- Sealed door over an energy meter's programming button and battery. A nameplate stuck inside it must be readable.
- Datum: hinge axis for x, middle of the door's recess for y, the seat's face for z. The axis lies at z 0.
- Recess 57 mm high; seat from x 9.5 to 147; meter's front at z 6, its side at x 163.5.
- Hinge barrel up to 49.6 mm long. Its end sockets are 4.2 mm high and end at y ±22.2, with 3.7 mm throats open to the left.
- Staple: x 155.7 to 158.7, y ±4.7, top at z 3.7. A two-legged seal enters from the right at z 0; its legs are 2.4 mm wide and span 6.2 mm. The staple's foot, 7 mm wide, has side grooves at z -4.7. A 2.8 mm rib, as high as the staple, joins it to the seat. The floor lies at z -6 round the staple and at z -10 round the hinge.
- Three keys in a 31 x 12 mm oval at (133.5, 5) reach z 7.
- Programming button at (30.5, 2.5), top at z 0.8: a 100 N thumb press mustn't reach it through the door and its 0.5 mm nameplate.
- Battery lid's screw at (56.5, -2.5): its head, 5.5 mm wide, reaches z 3.
- 50,000 yearly.

Clear polycarbonate shows the nameplate and is tough enough for snap-in pivots. Injection moulding makes pivots, rim and hasp in one piece.

- **Face:** 2 mm thick on a rim that rests on the seat. A 52 mm strip bends 0.17 x 100 x 52² / (2,300 x 2³) = 2.5 mm at 100 N. Free are 4 - 0.5 - 0.8 = 2.7 mm. That is close, and a 0.3 mm label recess thins the face partly over the button, so it must be tested.
- **Pivots:** 4 mm, with flats 3.8 mm apart. With the door at 90 degrees the flats click through the 3.7 mm throats; shut, the full 4 mm holds.
- **Tab:** 13.8 mm wide, it covers the staple like a hasp. An eye of 6.5 x 2.7 mm takes the seal's legs. The tab's cheeks alone don't hide their barbs, which catch behind the staple, as they end 0.6 mm short of it: through the slit at each side a thin blade could press the barbs in and free the seal unbroken. So a 1.2 mm skirt runs down each side, from the rim to the tab's end wall. It stands 1 mm outside the cheeks, which clears the staple and lets the cheeks give for the beads.
- **Beads:** two on the cheeks click into the foot's grooves and hold the door shut unsealed.
- **Key opening:** 32.6 x 13.6 mm, 0.8 mm clear all round.

The part in FreeCAD (millimetres):

```python
"""Door, in the meter's coordinates: the brief's datum lies at x -78.5, y 89.5, z 69."""

import math

import FreeCAD as App
import Part
from FreeCAD import Vector

SIDES = (-1, 1)
HALF, HEIGHT, FRONT = 85, 220, 75
DRAFT = 1
RIB_DRAFT = 0.5
SHUT_OFF = 3
BAND, PLATFORM = (61, 118), (-69, 68.5)  # the door's recess in y, its seat in x
SEAT = 69
TROUGH = 63
DOOR, DOOR_T = (PLATFORM[0], 71, BAND[0] + 0.5, BAND[1] - 0.5), 2
DOOR_RIM = 2.2
HINGE_X = -78.5
LUG_R = 5.5
LUG_T = 3
PIVOT_D = 4
PIVOT_L = 2.6
PIVOT_FLATS = 3.8  # they face the sockets' stiff throats only while the door stands square
CATCH_Y, TAB_HALF, TAB_END, NECK_R = sum(BAND) / 2, 4.7, 83, 5  # the door's tab is a hasp; half its width over the cheeks
SKIRT = (5.7, 6.9)  # hides the seal's barbs from the side: inner and outer face, from the tab's middle
STAPLE, STAPLE_RIB, PLINTH_HALF = (77.2, 80.2), 2.8, 3.5  # on the cover: the staple in x, the rib behind it, their foot
DETENT_Z, DETENT = TROUGH + 1.3, 0.25
PLUG_LEG = (2, 3.1, 2.4)
OVAL_AT = (55, 94.5)
OVAL_L = 31
KEY_W = 12


def pad(x0, x1, y0, y1, z0, z1, taper=DRAFT):
    """A drafted pad or pocket."""
    a, b, h = (x1 - x0) / 2, (y1 - y0) / 2, abs(z1 - z0)
    inset = h * math.tan(math.radians(taper))
    # A wedge narrows along its y, which is then turned up or down
    body = Part.makeWedge(-a, 0, -b, inset - b, inset - a, a, h, b, b - inset, a - inset)
    turn = App.Rotation(Vector(1, 0, 0), 90 if z1 > z0 else -90)
    body.Placement = App.Placement(Vector((x0 + x1) / 2, (y0 + y1) / 2, z0), turn)
    return body


def rod(start, way, d, length):
    """A pin or hole across the piece."""
    return Part.makeCylinder(d / 2, length, start, way)


def neck(z, inset):
    """The outline of the necked tab, drawn in by the inset."""
    back, shoulder, end = DOOR[1] - 4 + inset, DOOR[1] - 0.2 - inset, TAB_END - inset
    wide, half, r = 15 - inset, SKIRT[1] - inset, NECK_R + inset
    cx, cy = DOOR[1] - 0.2 + NECK_R, SKIRT[1] + NECK_R  # centres of the neck's arcs
    mid = r * math.sqrt(0.5)

    def at(x, y):
        return Vector(x, CATCH_Y + y, z)

    tip = Part.makePolygon([at(cx, -half), at(end, -half), at(end, half), at(cx, half)])
    upper = Part.Arc(at(cx, half), at(cx - mid, cy - mid), at(shoulder, cy)).toShape()
    root = Part.makePolygon([
        at(shoulder, cy), at(shoulder, wide), at(back, wide),
        at(back, -wide), at(shoulder, -wide), at(shoulder, -cy),
    ])
    lower = Part.Arc(at(shoulder, -cy), at(cx - mid, mid - cy), at(cx, -half)).toShape()
    return Part.Wire(tip.Edges + [upper] + root.Edges + [lower])


def tab_eye():
    """The way of the seal's legs through the tab's end."""
    width, height = 2 * (PLUG_LEG[1] + 0.15), PLUG_LEG[2] + 0.3
    return Part.makeBox(HALF - STAPLE[1], width, height, Vector(STAPLE[1], CATCH_Y - width / 2, SEAT - height / 2))


def tab_room():
    """From behind: a channel over the staple's rib and foot, and a gap across it for the staple."""
    channel = pad(DOOR[1] - 4.3, STAPLE[1], CATCH_Y - PLINTH_HALF - 0.1, CATCH_Y + PLINTH_HALF + 0.1, TROUGH, FRONT - DOOR_T, RIB_DRAFT)
    gap = pad(STAPLE[0] - 0.8, STAPLE[1] + 0.8, CATCH_Y - SKIRT[0], CATCH_Y + SKIRT[0], TROUGH, FRONT - DOOR_T, SHUT_OFF)
    return channel.fuse(gap)


x0, x1, y0, y1 = DOOR

# Arms with their lugs and pivots
arms = [pad(-HALF, x0 + 2, y, y + LUG_T, SEAT, z) for y in (y0, y1 - LUG_T) for z in (FRONT, TROUGH)]
arms = arms[0].multiFuse(arms[1:]).removeSplitter()
lug = Part.makeBox(x0 + 2 - (HINGE_X + 1.5), HEIGHT, FRONT - SEAT, Vector(HINGE_X + 1.5, 0, SEAT))
lug = lug.fuse(Part.makeCylinder(LUG_R, HEIGHT, Vector(HINGE_X, 0, SEAT), Vector(0, 1, 0)))
arms = arms.common(lug)
flats = Part.makeBox(PIVOT_FLATS, HEIGHT, 2 * PIVOT_D, Vector(HINGE_X - PIVOT_FLATS / 2, 0, SEAT - PIVOT_D))
pivots = []
for s, y in zip(SIDES, (y1, y0)):
    pivot = rod(Vector(HINGE_X, y + s, SEAT), Vector(0, s, 0), PIVOT_D, LUG_T + PIVOT_L - 1)
    pivots.append(pivot.common(flats))
door = pad(*DOOR, SEAT, FRONT).multiFuse([arms] + pivots).removeSplitter()

# Necked tab
inset = (FRONT - SEAT) * math.tan(math.radians(DRAFT))
tab = Part.makeLoft([neck(SEAT, 0), neck(FRONT, inset)], True, True)
tab = tab.makeFillet(1, [e for e in tab.Edges if e.CenterOfMass.z > FRONT - 0.01])
tab = tab.fuse(pad(x1 - 1.3, TAB_END, CATCH_Y - SKIRT[1], CATCH_Y + SKIRT[1], SEAT, TROUGH + 0.3))
door = door.fuse(tab).removeSplitter()
door = door.cut(pad(x1 - 2, STAPLE[0], CATCH_Y - STAPLE_RIB / 2, CATCH_Y + STAPLE_RIB / 2, FRONT, FRONT - 0.4))

# Hollow for the nameplate, double rim at the right
door = door.cut(pad(x0 + 2, x1 - 4, y0 + DOOR_RIM, y1 - DOOR_RIM, SEAT, FRONT - DOOR_T))
door = door.cut(pad(x1 - 2.7, x1 - 1.4, y0 + DOOR_RIM, y1 - DOOR_RIM, SEAT, FRONT - DOOR_T))
door = door.cut(tab_room()).cut(tab_eye())

# Slots part the tab's cheeks from its skirts, so that the cheeks can give for the beads
for y in (CATCH_Y - SKIRT[0], CATCH_Y + TAB_HALF):
    door = door.cut(pad(x1 - 2, STAPLE[0], y, y + SKIRT[0] - TAB_HALF, TROUGH, SEAT - 0.2, RIB_DRAFT))

# Beads on the tab's cheeks click into the grooves of the staple's foot
for s in SIDES:
    door = door.fuse(rod(Vector(x1 - 1, CATCH_Y + s * (PLINTH_HALF - DETENT + 0.6), DETENT_Z), Vector(1, 0, 0), 1, 5))

r = (KEY_W + 1.6) / 2
straight = (OVAL_L + 1.6) / 2 - r
x, y = OVAL_AT
a, b = Vector(x + r, y - straight, SEAT), Vector(x + r, y + straight, SEAT)
c, d = Vector(x - r, y + straight, SEAT), Vector(x - r, y - straight, SEAT)
oval = Part.Wire([
    Part.LineSegment(a, b).toShape(),
    Part.Arc(b, Vector(x, y + straight + r, SEAT), c).toShape(),
    Part.LineSegment(c, d).toShape(),
    Part.Arc(d, Vector(x, y - straight - r, SEAT), a).toShape(),
])
door = door.cut(Part.Face(oval).extrude(Vector(0, 0, FRONT - SEAT)))
door = door.cut(pad(-66, -46, 81, 97, FRONT, FRONT - 0.3))  # field for the test station's label

result = door.removeSplitter()
Part.show(result)
```
